The solenoid of a water valve needs a plate under its coil with two jobs. It closes the magnetic circuit at that end, and it backs up the plastic cap that shuts the water chamber.

From the coil's axis, in mm:
- The cap's guide tube, 10 across, passes through the plate.
- Four 2.9 mm screws at (±12.5, ±12.5) clamp plate and cap to the valve's body.
- The coil, 28 square with corners R12.5, stands on the plate between the screw heads.
- A yoke straddles the coil. Its two legs are 18 wide and 1.5 thick, with inner faces at x ±14.2, and reach 3.7 below the coil's foot. They must touch or nearly touch the plate over that depth.

At 8 bar, water under a 25 mm seal pushes the cap outward with 390 N. The place is damp but not immersed. 4,000 a year.

The magnetic circuit asks for soft iron or mild steel, so stainless 304 is out. S235 is cheap and strong enough, with 8 µm of zinc against the damp. The outline is flat, so it is laser cut with no tool.

Its thickness of 4 mm lets the yoke's legs lie alongside it for their whole 3.7 mm, which gives the flux a broad way across. Notches 18.4 mm wide, with their floors at x ±14.1, take the legs with a 0.1 mm gap.

The weakest section runs through the bore and both notches and is 18 mm wide. Half the load acts there: 195 N x 7.2 mm / 48 mm³ = 29 MPa, far below the steel's 235.

At 34 mm square, 2.8 mm of metal remains outside the 3.4 mm screw holes. The bore is 10.25 mm, so the plate slips over the guide tube.

The model, in CadQuery:

```python
"""Pole plate."""

import cadquery as cq

POSTS = [(x, y) for x in (-12.5, 12.5) for y in (-12.5, 12.5)]
POST_HOLE = 3.4
GUIDE_D = 10
POLE_T = 4
POLE_W = 34
YOKE_T = 1.5
YOKE_W = 18
COIL_W = 28
POLE_BORE = GUIDE_D + 0.25
YOKE_LEG = (COIL_W + YOKE_T) / 2 + 0.2


# It holds the guide cap down, and a notch on each side takes a leg of the yoke
plate = (
    cq.Workplane("XY")
    .box(POLE_W, POLE_W, POLE_T, centered=(True, True, False))
    .edges("|Z")
    .fillet(3)
    .faces(">Z")
    .workplane(origin=(0, 0, POLE_T))
    .pushPoints([(side * (YOKE_LEG - YOKE_T / 2 + 2.9), 0) for side in (-1, 1)])
    .rect(6, YOKE_W + 0.4)
    .cutThruAll()
    .faces(">Z")
    .workplane(origin=(0, 0, POLE_T))
    .hole(POLE_BORE)
    .faces(">Z")
    .workplane(origin=(0, 0, POLE_T))
    .pushPoints(POSTS)
    .hole(POST_HOLE)
)

result = plate
```
